Four suction cups hold a small pump to a bucket's floor, and this plate joins them to the pump. It slides onto two mirrored L-shaped rails and must lock there without tools. From the pump's midplane and the rails' front end: each rail's web spans 10 to 11.6 mm, its foot reaches out to 13.6 mm and is 1.3 mm thick, and the pump's underside is 2.4 mm above the foot. All these faces grow by 0.01 mm per mm towards a stop at 35.2 mm. Each rail has a notch from 15.6 to 19.6 mm. The cups are 21 mm across and 6.9 mm tall under the plate, with necks 5 mm across and 2.2 mm long. A hose may pull 10 N sideways, 115 mm above the floor. The plate lives in water-based cleaner at 35 °C. One goes into each of 20,000 pumps a year.

The sideways pull decides the cups' spacing. At 55 x 36 mm, a diagonal pull is the worst, with 10 x 115 x √(1/72² + 1/110²) = 19 N on one cup. The plate around them is 73 x 54 mm and 2.2 mm thick, matching the necks, with a 1.5 mm lip below its edge for stiffness.

Four hooked lugs, 9 mm long, run on the rails with 0.2 mm of play. They follow the rails' growth, so the fit closes only at the end. A diagonal pull puts about 29 N on one of them, and the thinnest hook, 1.2 mm, sees about 13 MPa.

A tongue 21 mm long and 10 mm wide is cut free in the plate. Its 1.1 mm tooth drops into one rail's notch, steep on the holding side and gentle on the other. It bends about 0.8 mm on the way, a strain near 0.7%, which ABS accepts. Windows under the hooks let a simple injection mould form them without slides.

The part in CadQuery (millimetres):

```python
"""Base plate.

The origin is on the plate's top face, in the pump's midplane and 12.5 mm behind the rails' front end; y runs towards the rails' stop and z is up.
RAIL_Y and BASE_Y are heights from the pump's axis; BASE_Z, DETENT_Z and LUG_ZS count forward from the rails' front end, so they are negative.
"""

from math import radians, tan
import cadquery as cq

DRAFT = 0.6
LEAN = tan(radians(DRAFT))
RAIL_X = 10
RAIL_Y = -30.7
RAIL_WEB = 1.6
RAIL_FOOT = (3.6, 1.3)
DETENT_Z, DETENT_L, DETENT_H, TONGUE = -15.6, 4, 1.1, (21, 10)  # a sprung tooth of the base plate drops into a notch in the rail
BASE_W, BASE_L, BASE_Z, BASE_Y, BASE_T, BASE_LIP = 73, 54, -12.5, -31.15, 2.2, 1.5
LUG_ZS, LUG_L, LUG_H, LUG_PLAY = (-4.7, -30.5), 9, 3.55, 0.2
CUP_PITCH = (55, 36)
CUP_NECK_D = 5


def stack_of(rows):
    """A ruled loft through rectangles (z, x0, x1, y0, y1)."""
    wires = [
        cq.Wire.makePolygon([cq.Vector(x0, y0, z), cq.Vector(x1, y0, z), cq.Vector(x1, y1, z), cq.Vector(x0, y1, z)], close=True)
        for z, x0, x1, y0, y1 in rows
    ]
    return cq.Workplane(obj=cq.Solid.makeLoft(wires, True))


def lug_frames():
    """For each right-hand lug: the rail's growth there, with play, and the lug's ends."""
    return [(LUG_PLAY - (z - LUG_L / 2) * LEAN, BASE_Z - z - LUG_L / 2, BASE_Z - z + LUG_L / 2) for z in LUG_ZS]


def lug_windows():
    """The room under each lug's lip, down through the plate."""
    windows = []
    for k, y0, y1 in lug_frames():
        x0, x1, lip = RAIL_X + RAIL_WEB + k, RAIL_X + RAIL_FOOT[0] + k, RAIL_Y + RAIL_FOOT[1] + k - BASE_Y
        window = stack_of([(-BASE_T, x0 - 0.1, x1 + 0.08, y0 - 0.2, y1 + 0.2), (lip, x0 - 0.02, x1, y0 - 0.1, y1 + 0.1)])
        windows += [window, window.mirror("YZ")]
    return windows


def make_base_plate():
    tip, catch = RAIL_X + RAIL_FOOT[0], BASE_Z - DETENT_Z
    lugs = [stack_of([(h, RAIL_X + RAIL_WEB + k + e, RAIL_X + RAIL_FOOT[0] + 1.8 + k - e, y0 + e, y1 - e) for h, e in ((0, 0), (LUG_H, 0.05))]) for k, y0, y1 in lug_frames()]
    outline = cq.Sketch().rect(BASE_W, BASE_L).vertices().fillet(1.5).reset()
    recess = cq.Sketch().rect(BASE_W - 3.6, BASE_L - 3.6).vertices().fillet(0.5).reset()
    plate = (
        cq.Workplane("XY")
        .placeSketch(outline)
        .extrude(-BASE_T - BASE_LIP, taper=-1)
        .faces(">Z")
        .edges()
        .fillet(0.8)
    )
    plate = plate.cut(cq.Workplane("XY", origin=(0, 0, -BASE_T)).placeSketch(recess).extrude(-2))
    plate = plate.cut(cq.Workplane("XY").rarray(*CUP_PITCH, 2, 2).circle(CUP_NECK_D / 2).extrude(-BASE_T))
    for lug in lugs:
        plate = plate.union(lug).union(lug.mirror("YZ"))
    for window in lug_windows():
        plate = plate.cut(window)
    length, half = TONGUE[0], TONGUE[1] / 2
    slot = (  # frees the detent's tongue
        cq.Workplane("XY", origin=(tip - length, catch + DETENT_L / 2, 0))
        .polyline([
            (0, half), (length, half), (length, -half), (0, -half),
            (0, -half - 1.2), (length + 1.2, -half - 1.2), (length + 1.2, half + 1.2), (0, half + 1.2),
        ])
        .close()
        .extrude(-BASE_T)
    )
    tooth = (  # its tooth: a steep face holds, a gentle one leads in
        cq.Workplane("YZ", origin=(RAIL_X, catch, 0))
        .polyline([(-0.2, 0), (0.6, DETENT_H), (1.4, DETENT_H), (DETENT_L - 0.4, 0)])
        .close()
        .extrude(RAIL_FOOT[0])
    )
    return plate.cut(slot).union(tooth)


result = make_base_plate()
```
